This plate closes the rear of the brake housing and carries the speed sensor's cap. Take the rear end face of the housing tube as zero, with plus pointing into the tube.

The tube is 70 mm outside and 66.5 mm in the bore. Two M3 tie screws run through at radius 28, at 15° and 150°, and clamp cap, plate and tube together. Inside, each screw comes through a plastic guide tube, 5.8 mm across, that ends at -2. These tubes must also set the plate's angle. A plastic collar on the axis, 23.6 mm across, ends at -4. The cap has a flat flange, 63 mm across and 0.6 mm thick, that seats at -5 and must be centred within 0.2 mm. Inside radius 29, connectors leave room only up to +0.5.

Indoor use, up to 90 °C; 20,000 a year.

The plate needs a spigot and two sockets on one side and a recess on the other, which suits a die casting in A380 with both centring fits turned.

The spigot is 66.42 mm across and 3 mm long, 0.08 mm under the tube's bore. On the outside a 63.4 mm recess, 2 mm deep, centres the cap's flange with 0.2 mm a side. Between them a 2.5 mm web carries the clamping load.

Round each screw hole stands a socket, 2.5 mm high with a 6.4 mm bore. The guide tubes enter it by 2 mm and set the angle. The screws are 135° apart, so plate and cap fit only one way round. The sockets end level with the tube's end face, clear of the connectors. A 24.5 mm hole, which its draft widens to 24.9 mm on the inside, takes the collar with about 0.6 mm all round. The outer edge is rounded to 1.5 mm.

The model, in OpenSCAD:

```openscad
// End plate.

$fn = 180;
eps = 0.01;

PLATE_D = 69;
PLATE_HIGH = 7;
PLATE_EDGE = 1.5;
LEAD_IN = 0.5;
BOSS_DRAFT = 2;
STOCK = 0.4;  // on the machined faces of the castings
ROOT = 0.8;   // radius at the root of ribs and bosses
SPIGOT_LONG = 3;
M3_CLEAR = 3.4;
TIE_R = 28;
TIE_ANGLES = [15, 150];  // the second stands off the diameter through the first, so that plate and cap fit one way
BARREL_BORE = 66.5;
BARREL_PLAY = 0.08;
PLATE_WEB = 2.5;
PLATE_RIM_D = 62.4;
PLATE_HOLE = 24.5;
RECESS_DEEP = 2;
// for the plastic guide tubes of the tie screws
SOCKET_D = 9.4;
SOCKET_BORE = 6.4;
SOCKET_HIGH = 2.5;
CAP_FLANGE_D = 63;
RECESS_PLAY = 0.4;

floor_z = RECESS_DEEP - PLATE_HIGH;
web = floor_z + PLATE_WEB;

module around(radius, angles) {
    for (a = angles)
        rotate(a) translate([radius, 0, 0]) children();
}

function lean(height, draft) = height * tan(draft);

function xy(p) = [p[0], p[1]];

function unit(v) = v / norm(v);

// The arc that rounds corner p between its neighbours a and b.
function rounded(a, p, b, radius, steps = 12) =
    let (u = unit(a - p),
         v = unit(b - p),
         half = acos(u * v) / 2,
         centre = p + unit(u + v) * radius / sin(half),
         from = p + u * radius / tan(half) - centre,
         start = atan2(from[1], from[0]),
         sweep = sign(cross(-u, v)) * (180 - 2 * half))
    [for (i = [0 : steps])
        let (t = start + sweep * i / steps)
        centre + radius * [cos(t), sin(t)]];

// A closed sketch; a third number rounds that corner.
module outline(points) {
    n = len(points);
    polygon([for (i = [0 : n - 1])
        each len(points[i]) == 3
            ? rounded(xy(points[(i + n - 1) % n]), xy(points[i]), xy(points[(i + 1) % n]), points[i][2])
            : [points[i]]]);
}

// Half the section of a rib or boss that stands on z = 0, with its draft and its rounded root.
function flank(wide, high) =
    let (foot = wide / 2 + lean(high, BOSS_DRAFT))
    [[foot + ROOT + 0.1, -1], [foot + ROOT + 0.1, 0], [foot, 0, ROOT], [wide / 2, high]];

module screw_boss(high, d) {
    rotate_extrude()
        outline(concat([[0, -1]], flank(d, high), [[0, high]]));
}

module socket_core() {
    hole = M3_CLEAR / 2 + 0.1;
    mouth = SOCKET_BORE / 2 + lean(SOCKET_HIGH, BOSS_DRAFT);
    rotate_extrude()
        outline([
            [0, floor_z - STOCK - eps],
            [hole, floor_z - STOCK - eps],
            [hole, floor_z - STOCK],
            [hole + lean(PLATE_WEB, BOSS_DRAFT), web],
            [SOCKET_BORE / 2, web, 0.5],
            [mouth, web + SOCKET_HIGH - 0.3],
            [mouth + 0.3, web + SOCKET_HIGH],
            [mouth + 0.45, SPIGOT_LONG],
            [mouth + 0.45, SPIGOT_LONG + eps],
            [0, SPIGOT_LONG + eps]
        ]);
}

// The end plate as it leaves the die; z = 0 meets the barrel.
module plate_casting() {
    skin = PLATE_D / 2;
    spigot = BARREL_BORE / 2 + STOCK;
    recess = (CAP_FLANGE_D + RECESS_PLAY) / 2 - STOCK;
    difference() {
        union() {
            rotate_extrude()
                outline([
                    [PLATE_HOLE / 2, floor_z - STOCK],
                    [recess - 0.1, floor_z - STOCK],
                    [recess + 0.1, -PLATE_HIGH],
                    [skin - lean(PLATE_HIGH, 1.5), -PLATE_HIGH, PLATE_EDGE],
                    [skin, STOCK],
                    [spigot + 0.05, STOCK],
                    [spigot - 0.1, SPIGOT_LONG],
                    [PLATE_RIM_D / 2 + 0.3, SPIGOT_LONG],
                    [PLATE_RIM_D / 2, web, 1],
                    [PLATE_HOLE / 2 + 0.2, web]
                ]);
            // Sockets, which take the plastic guide tubes and so clock the plate, with cored holes
            translate([0, 0, web])
                around(TIE_R, TIE_ANGLES) screw_boss(SOCKET_HIGH, SOCKET_D);
        }
        around(TIE_R, TIE_ANGLES) socket_core();
    }
}

skin = PLATE_D / 2;
spigot = (BARREL_BORE - BARREL_PLAY) / 2;
recess = (CAP_FLANGE_D + RECESS_PLAY) / 2;

difference() {
    plate_casting();
    // Spigot for the barrel
    rotate_extrude()
        outline([
            [skin + 1, 0],
            [spigot, 0],
            [spigot, SPIGOT_LONG - LEAD_IN],
            [spigot - LEAD_IN - eps, SPIGOT_LONG + eps],
            [skin + 1, SPIGOT_LONG + eps]
        ]);
    // Recess that centres the cap
    rotate_extrude()
        outline([
            [0, -PLATE_HIGH - eps],
            [recess + 0.3 + eps, -PLATE_HIGH - eps],
            [recess, 0.3 - PLATE_HIGH],
            [recess, floor_z],
            [0, floor_z]
        ]);
}
```
